Needed: 40 a year, with no tooling, for a flower whose film petals are pulled down by hot coil springs. The part separates each spring from its petal.

- Above it: the petal's flat neck, at least 9.3 mm wide and 12 mm long. A 5 mm hole lies on its centreline, 6.5 mm from the end nearer the flower's middle. Take the hole's centre as datum.
- Through it, at the datum: the spring's 0.2 mm end leg. A crimped crosspiece, 0.7 mm thick and 3.5 mm long, lies on the upper face, across the neck.
- Below it: the coil, 2.2 mm outside, at about 100 °C.
- The spring arrives with crimps on both ends and can't be threaded through a closed hole.
- Pull: 0.18 N in use, 0.4 N at most.
- Silicone adhesive, poured through the neck's hole, must bond to it and surround the leg.

Silicone stands the coil's 100 °C and bonds to the silicone adhesive. Stock 1 mm sheet keeps the coil that far from the film, and laser cutting needs no tool.

The outline is a 9 mm square with 0.5 mm corner radii. It stays inside the 9.3 mm neck, and reaches 4.5 mm each way from the datum, where the flat neck offers 5.5 mm at its shorter end.

Since the spring can't be threaded, a slot runs from the middle to the edge nearer the flower's centre, and the leg slides in sideways. The slot is 1 mm wide with a round inner end. That leaves 0.4 mm on each side of the leg for adhesive to flow in and close it. The 3.5 mm crosspiece lies across the slot and rests on 1.25 mm of silicone at each side. At 0.4 N that is 0.4/(2 × 1.25 × 0.7) = 0.23 MPa, which the sheet carries easily. The pad lies under the film, so it can't hold the pull by itself: the adhesive round the crosspiece laps over the film and passes the pull to it.

The model, in OpenSCAD:

```openscad
// Petal pad.

$fn = 96;

PAD_W = 9;
PAD_CORNER_R = 0.5;
PAD_T = 1;
PAD_SLOT = 1;

eps = 0.01;

// From a pad's middle to its inner edge.
module pad_slot(width) {
    circle(d = width);
    translate([-PAD_W / 2 - eps, -width / 2])
        square([PAD_W / 2 + eps, width]);
}

module pad(thick, slot_width) {
    linear_extrude(height = thick)
        difference() {
            offset(r = PAD_CORNER_R)
                square(PAD_W - 2 * PAD_CORNER_R, center = true);
            pad_slot(slot_width);
        }
}

pad(PAD_T, PAD_SLOT);
```
